Behind a servo motor's rear bearing, this section holds a 13 Nm brake, 82 mm across and 22 long, whose back lies 39 behind the front joint and has four M4 threads on a 72 circle at 45°. The section in front, a cross 125 over its 80 wide arms, offers a 115 spigot 5 long, a 3 mm dowel at (59, 13.5) and M5 threads at (-56.5, -33.5) and each quarter turn; the cover behind, at 46, has a 115 register, a dowel hole at (59, -13.5) and M5 screws at (-56.5, 32), (31, 55) and opposite. A 26 square sensor foot with M3 screws 19 apart sits on top, 61.5 above the axis, 15 aside and 29 back; an encoder support needs M3 threads at (±36, 0), level with the rear joint. A 15 mm shaft passes through, as do a cable, the brake's 9 mm socket and a 10 mm lead tube on a 47 radius at 72, 90 and 110°; the cable comes in through the middle of the sensor foot, inside its 16 mm O-ring. It must be splash-tight; 20,000 a year.

One wall carries the brake on its front and the encoder's support on its back, so the piece is a drafted cross with a wall at 40 to 43, and from 39 under the brake, die cast in A380.

The brake centres in an 82.04 pilot, 2 deep, turned from the same side as the front register. Its M4 screws must together hold 13 / 0.036 = 360 N by friction, which is little for four. Three cored ways of about 11 pass the leads, and the pilot ring is open there.

The arms are hollow for even walls, each cored from the joint that hides its mouth. Only one 4.6 mm hole, ahead of the sensor foot, opens into a screw pocket of the section in front; it is blind, so it can't leak. The hollow under the sensor foot is shortened, and a ridge stands under the roof, so that the foot's M3 holes stay blind and can't leak. Pockets in the arms take the heads of the M5 screws, 29 behind the front face. Two pillars reach back to the rear joint for the support.

CAD program (build123d, mm):

```python
"""Brake housing. The front joint is at z = 0 on the motor's axis; Z points back and Y up."""

import functools
import math
from build123d import *

BRAKE_X = 152
COVER_X = 198
BRAKE_L = COVER_X - BRAKE_X
BODY, ARM, COVE_R, EDGE_R = 125, 80, 8, 3
SEAM = 0.5  # chamfer on each side of a joint
DRAFT, CORE_DRAFT, ROOM_DRAFT, NOTCH_DRAFT = 0.8, 2, 1.5, 1.5
STOCK = 0.5  # on machined faces of the castings
REGISTER_D = 115
REGISTER_DEPTH = 5.5
SPIGOT_PLAY, SPIGOT_L, SPIGOT_BORE = 0.04, 5, 109
GLAND_FROM, GLAND_W, GLAND_DEPTH = 1.2, 2, 1.15
ROOM_STEP = 1.2
SPIGOT_D = REGISTER_D - SPIGOT_PLAY
LEAD_IN = 0.5
DOWEL_D, DOWEL_L, DOWEL_SLIP, DOWEL_AT = 3, 10, 3.3, (59, 13.5)
END_DOWEL_AT = (DOWEL_AT[0], -DOWEL_AT[1])


def windmill(x, y):
    """Four places, a quarter turn apart."""
    return [(x, y), (-y, x), (-x, -y), (y, -x)]


SCREW_OUT, SCREW_ASIDE, BRAKE_ASIDE = 56.5, 29, 33.5
BRAKE_SPOTS = windmill(-SCREW_OUT, -BRAKE_ASIDE)
COVER_SIDE_SPOTS, COVER_DEEP_SPOTS = [(-SCREW_OUT, 32), (SCREW_OUT, -32)], [(31, 55), (-31, -55)]
COVER_SPOTS = COVER_SIDE_SPOTS + COVER_DEEP_SPOTS
BRAKE_SEAT = 29
BRAKE_NOTCH = 22
NOTCH_FLOOR = 58.4
COVER_BOSS = 19
M5_THREAD = 13
SEAT_FLOOR, THREAD_CORE = 4.5, 14.5  # metal under a screw head, and depth of the pin that cores an M5 thread
LOBE_WALL, LOBE_INNER, LOBE_FROM, LOBE_DRAFT, LOBE_FLOOR = 2.3, 59.5, 17, 1.2, 3
LOBE_CORNER = (53, 34.6)  # with by_bolt, the hollow's corner is cut off from this x to this y; not so in this part
BRAKE_PINS = [((49.8, 35.4), 4.2), ((57.4, 23.5), 4.6)]
TIE_LOBES, BRAKE_LOBES = ([(turn, hand) for turn in (0, 90, 180, 270)] for hand in (-1, 1))
PITCH = {3: 0.5, 4: 0.7, 5: 0.8, 6: 1, 8: 1.25, 17: 1}
CLEAR = {3: 3.4, 4: 4.5, 5: 5.5, 6: 6.6}
DRILL_POINT = 140
PAD_H, FOOT_THREAD = 61.5, 5.8  # milled seats on top, above the axis
BRAKE_WALL, BRAKE_WALL_HOLE = (40, 43), 30
BRAKE_D = 82
BRAKE_PILOT = 2
BRAKE_BACK_X = BRAKE_X + BRAKE_WALL[0] - 1
BRAKE_BOLT_CIRCLE = 72
WAY_R, WAY_D, SIGNAL_ANGLE, OUTLET_ANGLE, TUBE_ANGLE = 47, 11, 72, 90, 110  # holes in the wall for signal cable, brake socket and lead tube
SUPPORT_OUT = 36
MODULE_X, MODULE_Y = 181, 15
FOOT = 26
FOOT_SCREWS = 19
UP = (Align.CENTER, Align.CENTER, Align.MIN)
DOWN = (Align.CENTER, Align.CENTER, Align.MAX)


def tan(degrees):
    return math.tan(math.radians(degrees))


def polar(radius, degrees):
    return radius * math.cos(math.radians(degrees)), radius * math.sin(math.radians(degrees))


def turned(point, degrees):
    """A point of the plane, turned about the origin."""
    c, s = polar(1, degrees)
    return (point[0] * c - point[1] * s, point[0] * s + point[1] * c, *point[2:])


def grid(pitch):
    return windmill(pitch / 2, pitch / 2)


def outline(corners, plane=Plane.XY):
    """A face through corners (x, y) or (x, y, radius)."""
    points = [c[:2] for c in corners]
    if sum(a[0] * b[1] - a[1] * b[0] for a, b in zip(points, points[1:] + points[:1])) < 0:
        points.reverse()
    with BuildSketch(plane) as sketch:
        Polygon(*points, align=None)
        for corner in corners:
            if len(corner) > 2 and corner[2]:
                fillet(sketch.vertices().sort_by_distance((*corner[:2], 0))[0], corner[2])
    return sketch.sketch


def section(corners):
    """Half a round part's section, from corners (diameter, z) or (diameter, z, radius)."""
    return outline([(c[0] / 2, *c[1:]) for c in corners], Plane.XZ)


def cross_corners(inset=0.0):
    half, arm = BODY / 2 - inset, ARM / 2 - inset
    quarter = [(half, arm, EDGE_R - inset), (arm, arm, COVE_R + inset), (arm, half, EDGE_R - inset)]
    return [turned(corner, 90 * k) for k in range(4) for corner in quarter]


def cross(z, inset=0.0):
    return outline(cross_corners(inset), Plane.XY.offset(z))


def rounded(width, height, radius, plane, at=(0, 0)):
    with BuildSketch(plane) as sketch:
        with Locations(at):
            RectangleRounded(width, height, radius)
    return sketch.sketch


def drill_depth(size, thread):
    """Full-diameter depth of the tap drill under a thread of that depth."""
    return thread + 2 * PITCH[size]


def point_length(diameter):
    return diameter / 2 / tan(DRILL_POINT / 2)


@functools.cache
def drilled(diameter, depth):
    """A blind hole that goes down from z = 0."""
    with BuildPart() as hole:
        revolve(section([(0, 1), (diameter, 1), (diameter, -depth), (0, -depth - point_length(diameter))]), Axis.Z)
    return hole.part


@functools.cache
def tapped(size, thread):
    """A blind tapped hole that goes down from z = 0."""
    with BuildPart() as hole:
        add(drilled(round(size - PITCH[size], 1), drill_depth(size, thread)))
        Cylinder(size / 2, thread, align=DOWN)
        Cylinder(size / 2, 1, align=UP)
    return hole.part


@functools.cache
def pin(diameter, length, draft=CORE_DRAFT, corner=0.8):
    """A tapered pin or boss with a rounded end, that goes down from its root at z = 0."""
    tip = diameter - 2 * length * tan(draft)
    with BuildPart() as part:
        revolve(section([(0, 0), (diameter, 0), (tip, -length, min(corner, tip / 4)), (0, -length)]), Axis.Z)
    return part.part


def facing(z, spots, way):
    """Places on the face at z, whose outside looks along Z (way 1) or against it (way -1)."""
    return [Location((x, y, z), (0 if way > 0 else 180, 0, 0)) for x, y in spots]


def on_top(z, x, spots=((0, 0),)):
    """Places on a section's top seat, round the point x across and z along."""
    return [Location((x + across, PAD_H, z + along), (-90, 0, 0)) for along, across in spots]


def register_path(face, way, size=REGISTER_D):
    """The turned face and recess of a section; the recess goes along Z (way 1) or against it."""
    return [(size + 2 * LEAD_IN, face), (size, face + way * 2 * LEAD_IN), (size, face + way * REGISTER_DEPTH), (size - ROOM_STEP - 1, face + way * REGISTER_DEPTH)]


def spigot_path(face, way, bore, size=REGISTER_D):
    """A turned spigot for a register of that size, from the bore of its end to its root."""
    end, outside = face + way * SPIGOT_L, size - SPIGOT_PLAY
    return [(bore, end), (outside - 2 * LEAD_IN, end), (outside, end - way * 2 * LEAD_IN), (outside, face)]


def register_cut(face, way, size=REGISTER_D):
    path = register_path(face, way, size)
    return section([(2 * BODY, face - way), (2 * BODY, face), *path, (path[-1][0], face - way)])


def spigot_cut(face, way, bore, size=REGISTER_D):
    path, beyond = spigot_path(face, way, bore, size), face + way * (SPIGOT_L + 1)
    near, far, outside, floor = face + way * GLAND_FROM, face + way * (GLAND_FROM + GLAND_W), size - SPIGOT_PLAY, size - 2 * GLAND_DEPTH
    gland = [(outside, far), (floor, far), (floor, near), (outside, near)]
    return section([(bore, beyond), *path[:-1], *gland, path[-1], (2 * BODY, face), (2 * BODY, beyond)])


def room_d(z, size=REGISTER_D):
    """The cored room of a section, z behind its open face."""
    return size - ROOM_STEP - 2 * (z - REGISTER_DEPTH) * tan(ROOM_DRAFT)


def skin_inset(z):
    return (z + STOCK) * tan(DRAFT)


def skin(length):
    """The drafted outside of a cast section, with its stock and its rear seam chamfer."""
    inset = skin_inset(length - SEAM)
    return [cross(-STOCK), cross(length - SEAM, inset), cross(length + STOCK, inset + SEAM + STOCK)]


@functools.cache
def seam_cut():
    """The chamfer that is milled round a section's front face."""
    with BuildPart() as part:
        Box(2 * BODY, 2 * BODY, 4 * SEAM)
        loft([cross(-2 * SEAM, 3 * SEAM), cross(2 * SEAM, -SEAM)], ruled=True, mode=Mode.SUBTRACT)
    return part.part


def cast_spigot(length, wall_back):
    """The rear face of a section as cast: the ring that is added for its spigot, and the dish that is taken away inside it."""
    top, root = length + SPIGOT_L + STOCK, length + STOCK
    ring = section([(SPIGOT_BORE - 1, root - 1), (SPIGOT_D + 0.9, root - 1), (SPIGOT_D + 0.5, top), (SPIGOT_BORE - 1, top)])
    dish = section([(0, wall_back), (SPIGOT_BORE - 0.5, wall_back, 1), (SPIGOT_BORE, top), (0, top)])
    return ring, dish


@functools.cache
def notch(seat, length, edge, hand):
    """The pocket round one screw head, in the arm that points to -X; hand 1 above the middle, -1 below."""
    reach = math.hypot(SCREW_OUT, SCREW_ASIDE)

    def pocket(z):
        ease = (z - seat) * tan(NOTCH_DRAFT)
        floor = lambda y: -((NOTCH_FLOOR - ease) * reach - y * SCREW_ASIDE) / SCREW_OUT
        low, high = edge - ease, ARM / 2 + 4
        return outline([(-BODY, hand * low), (floor(low), hand * low, 2), (floor(high), hand * high), (-BODY, hand * high)], Plane.XY.offset(z))

    with BuildPart() as part:
        loft([pocket(seat), pocket(length + 1)], ruled=True)
    return part.part


def in_lobe(lobe, spot):
    turn, hand = lobe
    return turned((spot[0], hand * spot[1]), turn)


def lobe_corners(lobe, ease=0.0, start=LOBE_FROM, inner=LOBE_INNER, wall=LOBE_WALL, by_bolt=False):
    """The hollow of one lobe, ease inside its mouth; it keeps off the spigot by two chords."""
    out, side, start, inner = BODY / 2 - wall - ease, ARM / 2 - wall - ease, start + ease, inner + ease
    on_ring = lambda y: (math.sqrt((inner + 0.2) ** 2 - y**2), y)
    end = LOBE_CORNER[1] - ease if by_bolt else side
    corners = [(out, start, 1.4 - ease), (out, side, 2 - ease), *([(LOBE_CORNER[0], side, 2 - ease)] if by_bolt else []),
               (*on_ring(end), 1.6 - ease), (*on_ring((start + end) / 2), 0), (*on_ring(start), 1.4 - ease)]
    return [(*in_lobe(lobe, corner), corner[2]) for corner in corners]


@functools.cache
def lobe_pocket(lobe, mouth, floor, **sizes):
    with BuildPart() as part:
        loft([outline(lobe_corners(lobe, abs(z - mouth) * tan(LOBE_DRAFT), **sizes), Plane.XY.offset(z)) for z in (mouth, floor)], ruled=True)
    return part.part


def lobe_pins(lobes, mouth, floor, pins):
    return [place * pin(diameter, abs(mouth - floor), 1) for spot, diameter in pins for place in facing(mouth, [in_lobe(lobe, spot) for lobe in lobes], mouth - floor)]


def screw_floor(size, spots, seat):
    """The cored holes through the floors under screw heads."""
    return [place * Solid.make_cone(CLEAR[size] / 2 + 0.15, CLEAR[size] / 2, SEAT_FLOOR) for place in facing(seat, spots, -1)]


@functools.cache
def screw_ridge(x, start, end):
    """A ridge under the roof, which keeps a row of foot screws blind."""
    ease, half, bottom = (end - start) * tan(1), 2.5, PAD_H - FOOT_THREAD - 2.6
    ridge = lambda z, grow: outline([(x - half - grow, 58), (x - half - grow, bottom - grow, 2.2), (x + half + grow, bottom - grow, 2.2), (x + half + grow, 58)], Plane.XY.offset(z))
    with BuildPart() as part:
        loft([ridge(start, 0), ridge(end, ease)], ruled=True)
    return part.part


def top_cores(z, x, way, spots):
    """What a slide cores in a top seat: the way for the leads, and small blind holes."""
    hole = Solid.make_cone(way / 2, way / 2 + 0.4, 12, Plane.XY.offset(-11))
    return [on_top(z, x)[0] * hole] + [place * Pos(0, 0, 1) * pin(2.4, FOOT_THREAD + 1, 1.5) for place in on_top(z, x, spots)]


BRAKE_FACE = BRAKE_BACK_X - BRAKE_X
BRAKE_SEAT_PATH = [(BRAKE_D + 0.04 + 4 * LEAD_IN, BRAKE_FACE - BRAKE_PILOT - LEAD_IN), (BRAKE_D + 0.04, BRAKE_FACE - BRAKE_PILOT + LEAD_IN), (BRAKE_D + 0.04, BRAKE_FACE), (BRAKE_WALL_HOLE - 2, BRAKE_FACE)]
BRAKE_BOLT_SPOTS = windmill(*polar(BRAKE_BOLT_CIRCLE / 2, 45))
SUPPORT_SPOTS = [(SUPPORT_OUT, 0), (-SUPPORT_OUT, 0)]
FOOT_SEAT = (FOOT + 2, 4)  # width and corner radius of the milled seat
FOOT_WAY, MODULE_LOBE, MODULE_PIN_END = 12, (90, -1), MODULE_X - BRAKE_X - FOOT_SCREWS / 2 - 4


def brake_housing_pockets():
    """Each lobe is cored from the joint that hides it; the one under the module stays full where two of its screws go in."""
    start = lambda lobe: MODULE_Y + FOOT_SCREWS / 2 + 3 if lobe == MODULE_LOBE else LOBE_FROM
    return ([lobe_pocket(lobe, -STOCK, BRAKE_SEAT - SEAT_FLOOR) for lobe in BRAKE_LOBES]
            + [lobe_pocket(lobe, BRAKE_L + STOCK, COVER_BOSS, start=start(lobe), wall=LOBE_WALL + 0.2) for lobe in TIE_LOBES])


@functools.cache
def brake_housing_casting():
    (front, back), pilot = BRAKE_WALL, BRAKE_FACE - BRAKE_PILOT
    ring, dish = cast_spigot(BRAKE_L, back)
    with BuildPart() as part:
        loft(skin(BRAKE_L), ruled=True)
        revolve(ring, Axis.Z)
        revolve(dish, Axis.Z, mode=Mode.SUBTRACT)
        with PolarLocations(0, 4):
            add(notch(BRAKE_SEAT, BRAKE_L, BRAKE_NOTCH, -1), mode=Mode.SUBTRACT)
        # room for the brake
        revolve(section([(0, -STOCK), (room_d(-STOCK), -STOCK), (room_d(front), front, 1), (BRAKE_D + 6.4, front, 1), (BRAKE_D + 6, pilot), (BRAKE_D - 0.6, pilot), (BRAKE_D - 1.2, BRAKE_FACE - STOCK, 0.8),
                         (BRAKE_WALL_HOLE + 0.6, BRAKE_FACE - STOCK), (BRAKE_WALL_HOLE, back), (0, back)]), Axis.Z, mode=Mode.SUBTRACT)
        add(screw_ridge(MODULE_Y - FOOT_SCREWS / 2, 15, front + 1))
        with Locations(*facing(back - 1, SUPPORT_SPOTS, -1)):
            add(pin(8, BRAKE_L + STOCK - back + 1))
        # three ways through the wall, where the pilot ring has a gap
        gap = [(0, 0), *[polar(WAY_R + 2, angle) for angle in (SIGNAL_ANGLE - 9, OUTLET_ANGLE, TUBE_ANGLE + 9)]]
        extrude(outline(gap, Plane.XY.offset(BRAKE_FACE - STOCK)), BRAKE_PILOT, dir=(0, 0, -1), mode=Mode.SUBTRACT)
        with Locations(*facing(pilot - 1, [polar(WAY_R, angle) for angle in (SIGNAL_ANGLE, OUTLET_ANGLE, TUBE_ANGLE)], -1)):
            Cone(WAY_D / 2, WAY_D / 2 + 0.4, back - pilot + 1, align=DOWN, mode=Mode.SUBTRACT)
        add(brake_housing_pockets() + screw_floor(5, BRAKE_SPOTS, BRAKE_SEAT) + top_cores(MODULE_X - BRAKE_X, MODULE_Y, FOOT_WAY, grid(FOOT_SCREWS)), mode=Mode.SUBTRACT)
        add(lobe_pins(TIE_LOBES, BRAKE_L + STOCK, LOBE_FLOOR, BRAKE_PINS[:1]), mode=Mode.SUBTRACT)
        add(lobe_pins([lobe for lobe in TIE_LOBES if lobe != MODULE_LOBE], BRAKE_L + STOCK, LOBE_FLOOR, BRAKE_PINS[1:]), mode=Mode.SUBTRACT)
        add(lobe_pins([MODULE_LOBE], -STOCK, MODULE_PIN_END, BRAKE_PINS[1:]), mode=Mode.SUBTRACT)
        with Locations(*facing(COVER_BOSS, COVER_SPOTS, 1)):
            add(pin(3.9, THREAD_CORE, 1), mode=Mode.SUBTRACT)
    return part.part


seat, corner = FOOT_SEAT
with BuildPart() as part:
    add(brake_housing_casting())
    revolve(register_cut(0, 1), Axis.Z, mode=Mode.SUBTRACT)
    add(seam_cut(), mode=Mode.SUBTRACT)
    revolve(spigot_cut(BRAKE_L, 1, SPIGOT_BORE - 2), Axis.Z, mode=Mode.SUBTRACT)
    revolve(section([(0, BRAKE_SEAT_PATH[0][1]), *BRAKE_SEAT_PATH, (0, BRAKE_FACE)]), Axis.Z, mode=Mode.SUBTRACT)
    with Locations(*facing(0, [DOWEL_AT], -1)):
        add(drilled(DOWEL_SLIP, DOWEL_L / 2 + 1), mode=Mode.SUBTRACT)
    with Locations(*facing(COVER_BOSS, COVER_SPOTS, 1)):
        add(tapped(5, M5_THREAD), mode=Mode.SUBTRACT)
    with Locations(*facing(BRAKE_L, [END_DOWEL_AT], 1)):
        add(drilled(DOWEL_D, DOWEL_L / 2 + 1), mode=Mode.SUBTRACT)
    with Locations(*facing(BRAKE_WALL[1], BRAKE_BOLT_SPOTS, 1)):
        Cylinder(CLEAR[4] / 2, BRAKE_WALL[1] - BRAKE_FACE, align=DOWN, mode=Mode.SUBTRACT)
    with Locations(*facing(BRAKE_L, SUPPORT_SPOTS, 1)):
        Cylinder(6, 1, align=UP, mode=Mode.SUBTRACT)
        Cylinder(3 / 2, BRAKE_L - BRAKE_FACE, align=DOWN, mode=Mode.SUBTRACT)
    # seat of the sensor module
    extrude(rounded(seat, seat, corner, Plane(on_top(MODULE_X - BRAKE_X, MODULE_Y)[0])), 2, mode=Mode.SUBTRACT)
    with Locations(*on_top(MODULE_X - BRAKE_X, MODULE_Y, grid(FOOT_SCREWS))):
        add(tapped(3, FOOT_THREAD), mode=Mode.SUBTRACT)

result = part.part
```
